This part closes the front of a hollow robot motor and separates it from a greased gear; take its face on the motor housing as zero, positive towards the gear. The motor housing offers an Ø85 bore and two M3 threads at radius 49.5 mm, at 0° and 180°; a 30 × 42 × 7 mm bearing spans −1.5 to 5.5 mm under 140 N of spring preload, and a 30 × 40 × 5 mm shaft seal lies ahead of it. The joint's Ø110 bore surrounds the part, twelve M4 screws on a 102 mm circle (from 15°) and a 3 mm dowel at 60° clamp it against the gear's outer ring, the gear's thin diaphragm flexes inside Ø90 and must not rub, and the centre may fill Ø51 up to 14 mm; the clamped stack passes up to 300 N m, and 1,500 are needed a year.

One part has to centre a bearing, hold a seal and sit in a clamped stack. Turning 6061-T6 lets the bearing seat and both pilots share one axis.

The disc is Ø109.96 and 3 mm thick, with a 1.5 mm pilot of Ø84.96 into the motor housing. A Ø48 boss reaches 12.5 mm towards the gear, inside the room given. It holds the bearing in a Ø42.03 seat, which leaves a thin gap for retaining compound. A 2 mm lip takes the spring's thrust and separates the bearing from the Ø40 seal bore.

Between Ø50 and Ø90 the gear side is cut back 0.5 mm, so the diaphragm can flex while the ring outside Ø90 stays clamped. Twelve Ø4.5 holes pass the stack's screws. Two countersunk M3 screws keep the motor shut against its spring before the joint is assembled; their heads lie below the clamped face.

The model, in build123d:

```python
"""Large front plate, drawn in the axes of its joint: its face on the motor housing lies at z = -45.5, the gear lies towards -Z, and angles run anticlockwise as seen from the motor."""

import math
from types import SimpleNamespace as Sizes
from build123d import *

PITCH = {2: 0.4, 2.5: 0.45, 3: 0.5, 4: 0.7, 6: 1, 8: 1, 20: 1.5, 120: 1}
CLEARANCE = {2.5: 2.9, 3: 3.4, 4: 4.5, 6: 6.6, 8: 9}
SUNK_HEAD = {3: 6.72, 4: 8.96}  # ISO 10642
PLAY = 0.04
LEAD_IN = 0.5
BAND_RIM = 1
RUNNING_GAP = 0.8
HEAD_SINK = 0.25
BOARD = 1.6
LARGE_JOINT = Sizes(outside=128, band=13, d=108, depth=11, bore=96, shoulder=7.5, screw=4, length=14, count=12, row=5.5, pin=3, pin_length=10, pin_r=58.5)
WRIST_JOINT = Sizes(outside=94, band=10, d=80, depth=8.5, bore=70, shoulder=6, screw=3, length=10, count=8, row=4.5, pin=2, pin_length=8, pin_r=43)
LARGE = Sizes(
    name="Large", joint=LARGE_JOINT, r=64, wall=4, out=100, branch=65, top=67, dome=35,
    seam=[(32, 32), (40.5, 44), (44, 57), (45.5, 75)], seam_lean=0.08, seam_blend=25,
    cap_screw=3, cap_r=52, cap_angles=(90, 180, 270), cap_pillar=70,
    land=112, seal=(120, 5), inner_seal=(26, 34), web=7, web_pocket=93,
    gear=25, gear_d=110, race_circle=102, race_split=90, race_wide=17, spline_d=85, spline_circle=77, spline_z=-80, spline_wide=10,
    cup_d=63, brim=3, gear_screw=4, gear_count=12, race_screw=35, spline_screw=25, gear_pin=(3, 20), gear_pin_angle=60, cam_pocket=40, clip=(27.6, 1.5, 3.4),
    plate=3, plate_screw=6, flange=4, collar=11, can_d=91, stator_d=85, stator_bore=54, stack=24, winding=4, rotor_bore=34,
    bearings=("6806", "6806"), journal=30, bearing_d=42, rear_d=42, rear_wide=7, preload=140, waves=5, spring_thick=0.5, shaft_seal=(40, 5), shaft_bore=25, nose_bore=23, tube_d=22, tube_bore=20,
    brake_d=70, brake_high=16, brake_r=30, brake_screw=20, small_screw=3,
    pillar_r=39, pillars=(22, 8), code_d=(54, 42), code_bearing=32, lead_r=38.5, lead_hole=5.5, board_d=94, board_flat=40,
    power_d=2, bus_d=3, motor_d=2, lanes=dict(bus=-3, minus=0.6, plus=3.4), grommet=13, post_r=39, tie_z=17, motor_plug="MR30", motor_drop=(-42, 14), brake_rise=49, head_socket=(-10, 38),
    sockets=dict(tube_power=(0, 28), branch_power=(25, -11), tube_bus=(0, -22), branch_bus=(24, 9), motor=(-35, 0), brake=(-11.5, -35), code=(-10, 42)),
    grams=dict(stator=400, rotor=130, brake=330), motor=1.8, rpm=3100, brake=2.5, rated=140, peak=204)
WRIST = Sizes(
    name="Wrist", joint=WRIST_JOINT, r=47, wall=3, out=75, branch=57, top=62, dome=38,
    seam=[(22, 22), (32, 34), (39.5, 47), (49, 68)], seam_lean=0.42, seam_blend=15,
    cap_screw=2.5, cap_r=33, cap_angles=(0, 180), cap_pillar=60,
    land=82, seal=(88, 4), inner_seal=(16, 22), web=5, web_pocket=None,
    gear=17, gear_d=80, race_circle=74, race_split=64, race_wide=16, spline_d=60, spline_circle=54, spline_z=-61.5, spline_wide=6.5,
    cup_d=43, brim=2.5, gear_screw=3, gear_count=8, race_screw=30, spline_screw=20, gear_pin=(2, 16), gear_pin_angle=90, cam_pocket=28, clip=(18, 1.2, 2.5),
    plate=2.5, plate_screw=5, flange=3, collar=8, can_d=60, stator_d=54, stator_bore=33, stack=17, winding=3.5, rotor_bore=24,
    bearings=("6804", "6704"), journal=20, bearing_d=32, rear_d=27, rear_wide=4, preload=40, waves=3, spring_thick=0.4, shaft_seal=(28, 4), shaft_bore=15, nose_bore=13, tube_d=12, tube_bore=10,
    brake_d=42, brake_high=12, brake_r=18.5, brake_screw=16, small_screw=2.5,
    pillar_r=24.5, pillars=(17, 8), code_d=(38, 28), code_bearing=21, lead_r=23.5, lead_hole=4, board_d=76, board_flat=29.5,
    power_d=1.6, bus_d=2.5, motor_d=1.3, lanes=dict(bus=-2.3, minus=0.5, plus=2.8), grommet=10, post_r=33, tie_z=10, motor_plug="Micro-Fit", motor_drop=(-31, 11), brake_rise=39.2, head_socket=(0, 24.5),
    sockets=dict(tube_power=(0, 21), branch_power=(12.5, -6.5), tube_bus=(0, -19), branch_bus=(20.5, 6), motor=(-24.5, 0), brake=(-8.5, -27), code=(0, 34)),
    grams=dict(stator=135, rotor=45, brake=60), motor=0.5, rpm=3100, brake=0.5, rated=34, peak=54)
BEARING_WIDE = 7
PILOT = 1.5
SPRING_GAP = 1.5
BEARING_BOND = 0.03
LAND_OVER = 1.7
INNER_SEAL_DEEP = 3
HUB_BACK = 5
RELIEF = 0.5
PLATE_SCREW_ANGLES = (0, 180)
CODE_WIDE = 3
HEAD_WIDE = 4
RIDE = 0.3
BRIDGE_RISE = 3
for s in (LARGE, WRIST):  # the stack of each module, from its output to its board
    s.front_z = -s.out + s.joint.band + BAND_RIM + RUNNING_GAP
    s.land_z = s.front_z + s.seal[1] + LAND_OVER
    s.waist_z = s.front_z + s.seal[1] + 2.5
    s.nose_z = s.spline_z - INNER_SEAL_DEEP + RUNNING_GAP
    s.clip_z = s.spline_z + 1 + HUB_BACK
    s.inner_z = s.spline_z + s.spline_wide
    s.outer_z = s.inner_z + PILOT
    s.brim_z = s.outer_z + s.race_wide
    s.plate_z = s.brim_z + s.brim
    s.flange_z = s.plate_z + s.plate
    s.seat_z = s.flange_z + s.flange
    s.collar_z = s.seat_z + s.collar
    s.front_bearing_z = s.flange_z + PILOT - BEARING_WIDE
    s.stack_z = s.flange_z + PILOT + 1.5 + s.winding
    s.rear_bearing_z = s.stack_z + s.stack + s.winding + 1
    s.spring_z = s.rear_bearing_z + s.rear_wide + SPRING_GAP
    s.rear_z = s.spring_z + 1
    s.head_z = s.rear_z + s.pillars[0]
    s.code_z = s.head_z - 1 - CODE_WIDE
    s.output_code_z = s.code_z + CODE_WIDE + HEAD_WIDE + 2 * RIDE
    s.board_z = s.head_z + BOARD + s.pillars[1]
    s.tube_end = s.board_z + BOARD + 1
    s.bridge_z = s.board_z + BOARD + BRIDGE_RISE
    s.boss_z = s.collar_z + s.cap_pillar
    s.drop_x = s.post_r + s.small_screw / 2 + 1 + s.bus_d / 2
Z = Vector(0, 0, 1)


def turned(profile):
    """A half section revolved about Z. A corner is (r, z), or (r, z, k): k rounds it, -k chamfers it."""
    with BuildPart() as part:
        with BuildSketch(Plane.XZ) as half:
            Polygon(*[corner[:2] for corner in profile], align=None)
            for r, z, k in (corner for corner in profile if len(corner) == 3):
                (fillet if k > 0 else chamfer)(half.vertices().sort_by_distance((r, z, 0))[0], abs(k))
        revolve(axis=Axis.Z)
    return part.part


def ring(bore, outside, z, high):
    return turned([(bore / 2, z), (outside / 2, z), (outside / 2, z + high), (bore / 2, z + high)])


def polar(r, angle, z=0):
    return Vector(r * math.cos(math.radians(angle)), r * math.sin(math.radians(angle)), z)


def spaced(count, start=0.5):
    return [360 / count * (k + start) for k in range(count)]


def axial(r, angles, z, facing=1):
    """Places on a bolt circle; the Z of each points out of the face."""
    return [Location(Plane(polar(r, a, z), x_dir=polar(1, a), z_dir=Z * facing)) for a in angles]


def holes(kind, places, d, depth, through=False, sink=0, flat=False, lead=3):
    """A set of like holes. kind: drill, tap, ream or spot (a spot face); sink: the countersink's diameter; flat: drilled to a flat bottom; lead: pitches drilled beyond the thread."""
    core = {"tap": d - PITCH.get(d, 0), "ream": d - 0.1}.get(kind, d)
    drilled = depth + (0 if through else {"tap": lead * PITCH.get(d, 0), "ream": 0.7}.get(kind, 0))
    return Sizes(kind=kind, places=places, d=d, depth=depth, through=through, sink=sink, flat=flat, core=core, drilled=drilled)


def sink_holes(sets):
    """Cuts sets of holes into the part that is being built."""
    for h in sets:
        mouth = [(h.sink / 2 + 0.1, 0.1), (h.d / 2, (h.d - h.sink) / 2)] if h.sink else [(h.d / 2, 0.1)]
        core = [(h.core / 2, -h.depth), (h.core / 2, -h.drilled)] if h.drilled > h.depth else []
        with Locations(*h.places):
            add(turned([(0, 0.1), *mouth, (h.d / 2, -h.depth), *core, (0, -h.drilled)]), mode=Mode.SUBTRACT)


def front_plate_profile(s):
    lip_z, back, outside = s.front_bearing_z - 2, s.flange_z + PILOT, (s.gear_d - PLAY) / 2
    nose, lip, boss = lip_z - s.shaft_seal[1], s.bearing_d / 2 - 2.5, s.bearing_d / 2 + 3
    lip, seat = min(lip, s.shaft_seal[0] / 2 - 1), (s.bearing_d + BEARING_BOND) / 2
    return [(s.shaft_seal[0] / 2, nose, -LEAD_IN), (boss, nose, -LEAD_IN), (boss, s.plate_z), (outside, s.plate_z), (outside, s.flange_z, -LEAD_IN), ((s.stator_d - PLAY) / 2, s.flange_z),
            ((s.stator_d - PLAY) / 2, back, -0.3), (seat, back, -0.3), (seat, s.front_bearing_z), (lip, s.front_bearing_z), (lip, lip_z), (s.shaft_seal[0] / 2, lip_z)]


def stack_holes(s, z, thick):
    """Through each ring of the gear's fixed side go the race screws, and the dowel that clocks the rings in the housing."""
    return [holes("drill", axial(s.race_circle / 2, spaced(s.gear_count), z, -1), CLEARANCE[s.gear_screw], thick, through=True),
            holes("drill", axial(s.race_circle / 2, [s.gear_pin_angle], z, -1), s.gear_pin[0] + 0.2, thick, through=True)]


def plate_screw_places(s, z):
    """Two countersunk screws keep the motor shut against its wave spring until the race screws clamp it."""
    return axial(s.race_circle / 2 - 1.5, PLATE_SCREW_ANGLES, z, -1)


def front_plate_holes(s):
    return [*stack_holes(s, s.plate_z, s.plate), holes("drill", plate_screw_places(s, s.plate_z), CLEARANCE[3], s.plate, through=True, sink=round(SUNK_HEAD[3] + 2 * HEAD_SINK, 2))]


def diaphragm_relief(s):
    """Inner and outer diameter of the recess in which the flexspline's diaphragm works."""
    return s.bearing_d + 8, s.race_split


s = LARGE

with BuildPart() as part:
    add(turned(front_plate_profile(s)))
    add(ring(*diaphragm_relief(s), s.plate_z, RELIEF), mode=Mode.SUBTRACT)
    sink_holes(front_plate_holes(s))

result = part.part
```
